- Drives a robot's forearm axis: it sits on the motor and pulls an HTD 5M belt, 9 mm wide, to a 54-tooth pulley. The step down must be about 1.4:1.
- Datum: the motor's flange face, z along the shaft.
- Shaft: 14 mm, from a 15 mm shoulder at z 8, its edge broken by 0.25 mm, to z 35, with a 5 mm key standing 2 mm high (z 11 to 32) and an M5 thread in its end.
- The belt runs from z 26.5 to 35.5. The driven pulley guides only its edge nearer the motor.
- The shaft passes a wall with a 52 mm bore, up to z 18. Four screw heads on a 70 mm circle reach z 23.
- Torque 1.3 N·m steady, 3.8 N·m peak; up to 5300 rpm.
- Dry, under a cover.
- 400 a year.

A ratio of 1.4 on 54 teeth gives 38 teeth (1.42:1). The tips then measure 59.3 mm and the peak belt pull is 3.8 / 0.0302 = 126 N, light work for aluminium. 6061-T6 also keeps the spinning mass low. The blank is turned and its 38 grooves are milled.

A slim hub, 24 mm across, reaches through the wall from the shoulder at z 8. The teeth start at z 26, 3 mm beyond the screw heads. A 66 mm flange at the outer end holds the belt's free edge; the driven pulley guards the other.

The key takes the torque: 3.8 / 0.007 = 540 N on 2 × 16 mm, or 17 MPa. At the keyway's corners 2.5 mm of hub remains. A 20 mm recess in the end takes a washer and an M5 screw, which keep the pulley on the shaft. The bore's chamfer at z 8 is only 0.1 mm: the 0.4 mm of the other edges would open it to 14.8 mm, and the shoulder, flat only to 14.5 mm, would meet it with nothing but its broken edge. At the recess the bore does open to 14.8 mm, where a common wide M5 washer, 15 mm across, would lap the pulley by only 0.1 mm; so the washer is 18 mm across and 2 mm thick, and laps it by 1.6 mm. The screw goes in with thread locker at 1 N·m, about 1 kN, which spares the narrow shoulder: from 14.2 to 14.5 mm, less the keyway, over 5 mm² bears on it, so the aluminium sees under 200 MPa and yields at about 275.

The part in build123d (millimetres):

```python
"""Forearm motor pulley."""

import math
from collections import namedtuple
from build123d import *

PITCH = {3: 0.5, 4: 0.7, 5: 0.8, 6: 1, 8: 1.25, 10: 1.5, 12: 1.75, 20: 2.5}


def corners(*points):
    """The outline of a polygon whose corners (a, b, radius) are rounded."""
    points = [(*p, 0)[:3] for p in points]
    if sum(p[0] * q[1] - q[0] * p[1] for p, q in zip(points, points[1:] + points[:1])) < 0:
        points.reverse()
    circles = []
    for before, (a, b, r), after in zip(points[-1:] + points, points, points[1:] + points[:1]):
        back, ahead = (Vector(p[0] - a, p[1] - b).normalized() for p in (before, after))
        turn = ahead.cross(back).Z
        centre = Vector(a, b) + (back + ahead) * (r / abs(turn) if r else 0)
        circles.append((centre.X, centre.Y, math.copysign(r, turn) if r else 0))
    return circles


def oblong(a0, a1, b0, b1, r=0):
    return corners((a0, b0, r), (a1, b0, r), (a1, b1, r), (a0, b1, r))


def ring(pcd, count, start=0, a=0, b=0):
    turns = [math.radians(start + 360 * k / count) for k in range(count)]
    return [(a + pcd / 2 * math.cos(t), b + pcd / 2 * math.sin(t)) for t in turns]


def bends(circles):
    """Each circle of an outline with the angles at which the outline meets and leaves it."""
    leave = [math.atan2(q[1] - p[1], q[0] - p[0]) - math.acos((p[2] - q[2]) / math.dist(p[:2], q[:2]))
             for p, q in zip(circles, circles[1:] + circles[:1])]
    return [(a, b, r, t0, t0 + ((t1 - t0) % math.tau if r >= 0 else -((t0 - t1) % math.tau)))
            for (a, b, r), t0, t1 in zip(circles, leave[-1:] + leave, leave)]


def sketch(circles):
    if len(circles) == 1:
        return Face(Wire.make_circle(circles[0][2], Plane(circles[0][:2])))
    arcs = [[Vector(a + r * math.cos(t), b + r * math.sin(t)) for t in (t0, (t0 + t1) / 2, t1)] for a, b, r, t0, t1 in bends(circles)]
    edges = []
    for arc, following in zip(arcs, arcs[1:] + arcs[:1]):
        if (arc[0] - arc[1]).length > 1e-5:
            edges.append(Edge.make_three_point_arc(*arc))
        if (arc[2] - following[0]).length > 1e-5:
            edges.append(Edge.make_line(arc[2], following[0]))
    return Face(Wire(edges))


def spot(axis, level, a=0, b=0):
    return Vector({"X": (level, a, b), "Y": (a, level, b), "Z": (a, b, level)}[axis[-1]])


def sign(side):
    return -1 if side[0] == "-" else 1


def facing(side, level, a=0, b=0):
    """The place at that spot whose z points to the side named, such as "-Y"."""
    return Location(Plane(spot(side, level, a, b), x_dir=spot(side, 0, 1, 0), z_dir=spot(side, sign(side))))


def pad(axis, circles, start, end, draft=0, mode=Mode.ADD, edge=0):
    """Extrudes an outline from one level to another; it narrows by the draft, and its far edge may be rounded."""
    along = spot(axis, math.copysign(1, end - start))
    face = Pos(spot(axis, start)) * ({"X": Plane.YZ, "Y": Plane.XZ, "Z": Plane.XY}[axis] * sketch(circles))
    with BuildPart() as feature:
        extrude(face if face.normal_at().dot(along) > 0 else -face, abs(end - start), taper=draft)
        if edge:
            fillet(feature.faces().sort_by(Axis((0, 0, 0), along))[-1].edges(), edge)
    return feature.part if mode == Mode.PRIVATE else add(feature.part, mode=mode)


def cut(axis, circles, start, end, draft=0, edge=0):
    pad(axis, circles, start, end, draft, Mode.SUBTRACT, edge)


def spun(axis, profile, a=0, b=0, mode=Mode.ADD):
    """Revolves a profile of corners (diameter, level[, rounding]) about an axis through (a, b)."""
    place = facing("+" + axis, 0, a, b)
    section = place * (Plane.XZ * sketch(corners(*[(d / 2, *rest) for d, *rest in profile])))
    return revolve(section, Axis(place.position, spot(axis, 1)), mode=mode)


def tube(bore, d, start, end):
    return [(bore, start), (d, start), (d, end), (bore, end)]


def pierce(axis, d, spots, start, end):
    add([Solid.make_cylinder(d / 2, abs(end - start), Plane(spot(axis, min(start, end), *s), z_dir=spot(axis, 1))) for s in spots], mode=Mode.SUBTRACT)


Facing = namedtuple("Facing", "name side level outline high", defaults=[6])                     # an open face
Pocket = namedtuple("Pocket", "name side top floor outline band tool", defaults=[None, 18])     # band: the width of metal inside its wall
Seat = namedtuple("Seat", "name side top floor d at band lead", defaults=[(0, 0), 5, 0.8])      # a round H7 seat with its lead-in
LeadIn = namedtuple("LeadIn", "name side top d at lead", defaults=[(0, 0), 0.8])                # of a seat that is bored from its other end
InLine = namedtuple("InLine", "name side top floor d at", defaults=[(0, 0)])                    # a roughed bore, finished H7 in one set-up with its mate
Spigot = namedtuple("Spigot", "name side top floor d around")                                   # stands on the axis; around: the diameter that is cleared
Sunk = namedtuple("Sunk", "name side top d depth spots")                                        # flat bottom
Reamed = namedtuple("Reamed", "name side top d depth spots")
Tapped = namedtuple("Tapped", "name side top d depth spots pitch", defaults=[None])
Plunged = namedtuple("Plunged", "name side top d depth spots")                                  # by an end mill, open to one side
POINT = math.tan(math.radians(20)) / 2      # height of a 140 degree drill point, in diameters


def pilot(hole):
    """Diameter and full depth of the drill that goes first."""
    if isinstance(hole, Tapped):
        pitch = hole.pitch or PITCH[hole.d]
        return round(hole.d - pitch + 0.04, 1), hole.depth + round(3 * pitch, 1)
    return (hole.d - 0.25, hole.depth + 1) if isinstance(hole, Reamed) else (hole.d, hole.depth)


def machine(cuts):
    """Takes a list of machined features off the piece that is being built."""
    for c in cuts:
        axis, out = c.side[1], sign(c.side)
        if isinstance(c, Facing):
            cut(axis, c.outline, c.level, c.level + out * c.high)
        elif isinstance(c, Pocket):
            cut(axis, c.outline, c.floor, c.top + out * 0.5)
        elif isinstance(c, InLine):
            pierce(axis, c.d, [c.at], c.floor, c.top + out * 0.5)
        elif isinstance(c, Spigot):
            spun(axis, tube(c.d, c.around, c.floor, c.top + out * 0.5), mode=Mode.SUBTRACT)
        elif isinstance(c, LeadIn):
            spun(axis, [(0, c.top - out * (c.lead + 0.5)), (c.d - 1, c.top - out * (c.lead + 0.5)),
                        (c.d + 2 * c.lead + 1, c.top + out * 0.5), (0, c.top + out * 0.5)], *c.at, mode=Mode.SUBTRACT)
        elif isinstance(c, Seat):
            mouth = [(c.d, c.top - out * c.lead), (c.d + 2 * c.lead + 1, c.top + out * 0.5)] if c.lead else [(c.d, c.top + out * 0.5)]
            spun(axis, [(0, c.floor), (c.d, c.floor), *mouth, (0, c.top + out * 0.5)], *c.at, mode=Mode.SUBTRACT)
        else:
            d, depth = pilot(c)
            point = 0 if isinstance(c, (Sunk, Plunged)) else d * POINT
            steps = [(c.d, -c.depth), (d, -c.depth)] if d < c.d else []
            with BuildPart() as drill:
                spun("Z", [(0, 0.5), (c.d, 0.5), *steps, (d, -depth), (0, -depth - point)])
            with Locations([facing(c.side, c.top, *s) for s in c.spots]):
                add(drill.part, mode=Mode.SUBTRACT)


Motor = namedtuple("Motor", "frame length cap cap_length spigot pcd screw flange shaft shaft_length bearing plugs grams name seal", defaults=[None])
MOTOR_C = Motor(60, 94, 58, 22, 50, 70, 5, 10, 14, 35, (15, 28, 7),
                [((28, 0, -42), (45, 0, -42), 26), ((37, 0, -42), (37, 24, -42), 12), ((37.5, -4, -15), (37.5, -4, -42), 14), ((40, -4, -20), (54, -4, -20), 7),
                 ((27, 0, -100), (43, 0, -100), 15), ((37, 0, -100), (37, 14, -100), 9), ((40, 0, -103), (53, 0, -103), 6)],
                1500, "AC servo motor 60 frame, 400 W 1.27 N m 1.4 A, 6000 rpm at most, 24 V brake, absolute encoder")
KEY = {22: (6, 2.5), 19: (6, 2.5), 14: (5, 2), 12: (4, 1.5), 10: (3, 1.2)}     # DIN 6885: width, and height above the shaft
COLLAR = 8                      # a motor shaft's shoulder, from the flange
BARREL_REAR = -102
MOTOR_4_X = -120


def steps(start, *lands, chamfer=0.4, bore=False):
    """The line (diameter, z) along a stepped shaft or bore, from lands (diameter, where it ends), with its edges broken."""
    line, air = [], 1e3 if bore else 0
    sizes, into = [air, *(d for d, _ in lands), air], -1 if bore else 1
    for k, (d, end) in enumerate(lands):
        for z, way, next_to in ((start, 1, sizes[k]), (end, -1, sizes[k + 2])):
            c = min(chamfer, (d - next_to) * into / 4, (end - start) / 4) if d else 0
            line += ([(d - 2 * c * into, z), (d, z + way * c)] if c > 0.1 else [(d, z)])[::way]
        start = end
    return line


Turned = namedtuple("Turned", "outside inside groove", defaults=[None])      # groove: root diameter, where it begins, width
Belt = namedtuple("Belt", "pitch cord groove sunk flare thick wide")       # HTD: the cords lie "cord" above the pulley's tips
BELT_5M = Belt(5, 0.572, 3, 0.7, 4, 1.7, 9)
TEETH_4 = (38, 54)
BELT_4_X = BARREL_REAR + 8
PULLEY_4_WIDE = 10


def tips(belt, teeth):
    return round(teeth * belt.pitch / math.pi - 2 * belt.cord, 1)


def grooves(belt, teeth, side, top, wide):
    """Each groove is a round root with a wider mouth, which lets the belt's tooth roll in."""
    return [Plunged("groove mouths", side, top, belt.flare, wide, ring(tips(belt, teeth) + 1, teeth)),
            Plunged("groove roots", side, top, belt.groove, wide, ring(tips(belt, teeth) - 2 * belt.sunk, teeth))]


PULLEY_4_TEETH = BELT_4_X - MOTOR_4_X
SHOULDER_EDGE = 0.1             # the bore's chamfer at the shaft's shoulder, which is flat only to 14.5
MOTOR_4_PULLEY = Turned(steps(COLLAR, (24, PULLEY_4_TEETH), (tips(BELT_5M, TEETH_4[0]), PULLEY_4_TEETH + PULLEY_4_WIDE),
                              (66, PULLEY_4_TEETH + PULLEY_4_WIDE + 2)),
                        [(MOTOR_C.shaft + 2 * SHOULDER_EDGE, COLLAR), (MOTOR_C.shaft, COLLAR + SHOULDER_EDGE),
                         # the recess takes a washer 18 across and 2 thick
                         *steps(COLLAR, (MOTOR_C.shaft, MOTOR_C.shaft_length + 0.3), (20, PULLEY_4_TEETH + PULLEY_4_WIDE + 2), bore=True)[2:]])
MOTOR_4_PULLEY_CUTS = grooves(BELT_5M, TEETH_4[0], "-Z", PULLEY_4_TEETH, PULLEY_4_WIDE)


def blank(shape):
    first, last = shape.outside[0][1], shape.outside[-1][1]
    inside = shape.inside or [(0, first), (0, last)]
    spun("Z", [*shape.outside, *[p for p in inside[::-1] if p != (0, first)], *[(0, first)] * ((0, first) in inside)])
    if shape.groove:
        root, start, wide = shape.groove
        spun("Z", tube(root, root + 6, start, start + wide), mode=Mode.SUBTRACT)


def keyway_top(shaft):
    return shaft / 2 + KEY[shaft][1] + 0.2


shape = MOTOR_4_PULLEY
cuts = MOTOR_4_PULLEY_CUTS
keyed = MOTOR_C.shaft
play = 0

with BuildPart() as piece:
    blank(shape)
    machine(cuts)
    if keyed:
        half = (KEY[keyed][0] + play) / 2
        cut("Z", oblong(0, keyway_top(keyed), -half, half), shape.outside[0][1] - 1, shape.outside[-1][1] + 1)

result = piece.part
```
